- What it does: steadies a tall press anvil from a nearby guide post, and keeps it down in its shallow recess.
- Datum: anvil axis; heights from the deck.
- Anvil: 89.9 mm round up to a shoulder at 196 mm, then 79.9 mm round up to 320 mm.
- Guide post: 54.9 mm ground bar, parallel to the anvil, 375.4 mm away. It can't be drilled here, and its upper end is free during assembly.
- The press's 24.5 kN goes straight down the anvil, not through this part, which sees only knocks.
- The anvil must be lifted out of its recess now and then for a new shim, without stripping the press.
- A table turns just above 320 mm; between two of its stations there is 38 mm more height.
- Hot, with oil and broken glass.
- One per press, 10 a year.

A flat bar with two holes does this, so I flame-cut it from 50 mm mild steel plate and bore both holes in one setting, which keeps them parallel.

The 80 mm bore goes over the anvil's neck and rests on its shoulder, so the tie holds the anvil down as well as upright. With 0.1 mm of play over 50 mm of height, the anvil can hardly lean. The 55 mm bore slides down the guide post from above.

The outline is a plain slot shape, 110 mm wide, which leaves 15 mm of steel round the larger bore and 27.5 mm round the smaller. That thicker wall takes an M12 set screw from the side. It grips the post without a hole in it, and once it is slackened, tie and anvil can be raised together for the shim.

The part in CadQuery (millimetres):

```python
"""Anvil tie. Steadies the anvil from the guide post. z = 0 is its underside, on the anvil's shoulder, 196 mm above the deck."""

import math
import cadquery as cq

MOULD_R = 570
TIE_T = 50
POST_D = 55
OUTER_X = 850
OUTER_Y = 250
POST_R = math.hypot(OUTER_X - MOULD_R, OUTER_Y)


def fitted(body, x, y, d, lead=0.5):
    """A hole of H7: reamed, bored or honed."""
    return (
        body.faces(">Z")
        .workplane(origin=(0, 0, 0))
        .pushPoints([(x, y)])
        .cskHole(d, d + 2 * lead, 90)
    )


tie = (
    cq.Workplane("XY")
    .center(POST_R / 2, 0)
    .slot2D(POST_R + 110, 110)
    .extrude(TIE_T)
)
tie = fitted(tie, 0, 0, 80)
tie = fitted(tie, POST_R, 0, POST_D)

# A thread that runs into the post's bore
thread = cq.Workplane("XZ", origin=(POST_R, -55, TIE_T / 2)).circle(12 / 2).extrude(-55)
tie = tie.cut(thread)

result = tie
```
